An overlocker has a front feed dog that gathers or stretches the cloth ahead of the needles. Please design it.

It is fixed to the left side of a 3 mm thick feed bar, by an M3 screw into the bar; that hole is the datum. The bar's front end is upright, 9 mm high, and lies 4 mm in front of the hole. At mid-travel the tooth tips stand 26.5 mm above the hole, and the needle plate's top is at 28 mm. The plate is 2.5 mm thick. The height must be adjustable at assembly.

The plate's slot reaches from 3.5 mm left to 1.9 mm right of the bar's left face, and from 13.3 mm in front to 7.4 mm behind the hole. The dog moves up to 5.2 mm forward, 4.2 mm back, and 2.8 mm up and down.

The foot presses with up to 28 N; the dog pushes cloth to the rear with 10 N. Lint, no oil on the teeth. Yearly: 60,000.

The slot and the travel fix the toothed part. It is 9 mm long, from 6.7 mm in front of the hole to 2.3 mm behind it. At full travel that leaves 1.4 mm at the front of the slot and 0.9 mm at the rear. It is 4.5 mm wide, with 0.4 mm or more on each side.

Six teeth, 1.5 mm apart and 0.7 mm deep, have their steep faces to the rear, the way the cloth is pushed. Each tip has a 0.3 mm land, so it grips without cutting.

The dog is sintered steel, pressed from the side. The teeth are then part of the outline and need no milling. Hardening keeps them sharp.

A stem, 3 mm thick, reaches down to the bar. Its 3.2 × 4.4 mm slot lets the height be set by about 0.7 mm each way. A rib, 2.5 mm high and 10 mm long, lies against the bar's upright end, so the dog stays square with one screw.

CAD program (OpenSCAD, mm):

```openscad
/* Differential dog. The origin is midway along the tooth tips, on the dog's left face; x runs to the rear, y up and z to the right.
The hole in the feed bar lies at x = 2.2, y = -26.5. */

$fn = 96;

DOG_Y = [62, 36.3];
DOG_STEM = 26.5;
DOG_TEETH = [7, 6];
DOG_WIDTHS = [[4.5, 11.2], [0, 4.5]];
STEM_Y = [62, 38.5];
BAR_END = 4;

k = 1;
eps = 0.01;

half = DOG_TEETH[k] * 0.75;
stem = STEM_Y[k] - DOG_Y[k];
left = DOG_WIDTHS[k][0];
right = DOG_WIDTHS[k][1];
teeth = [
    for (n = [0 : DOG_TEETH[k] - 1])
        each [[half - 1.5 * n, 0], [half - 0.3 - 1.5 * n, 0], [half - 1.2 - 1.5 * n, -0.7]]
];
front = stem - BAR_END - 1.6;
heel = -DOG_STEM - 6;

module head() {
    translate([0, 0, left])
        linear_extrude(right - left)
            polygon([[-half, -6.3], [half, -6.3], each teeth, [-half, -0.7]]);
}

module shank() {
    rear = stem + 3.8;
    slope = atan((rear - half) / (10 - 6.3));

    linear_extrude(3)
        hull() {
            translate([front + 0.5, heel + 0.5]) circle(r = 0.5);
            translate([rear - 2, heel + 2]) circle(r = 2);
            translate([rear - 2, -10 - 2 * tan(slope / 2)]) circle(r = 2);
            // runs into the head by eps
            translate([front, -6.3]) square([half - front, eps]);
        }
}

module rib() {
    translate([front, heel + 1, 3 - eps])
        cube([1.6, 10, 2.5 + eps]);
}

module window() {
    translate([stem, -DOG_STEM, -eps])
        linear_extrude(3 + 2 * eps)
            offset(r = 1.5)
                square([3.2 - 2 * 1.5, 4.4 - 2 * 1.5], center = true);
}

difference() {
    union() {
        head();
        shank();
        rib();
    }
    window();
}
```
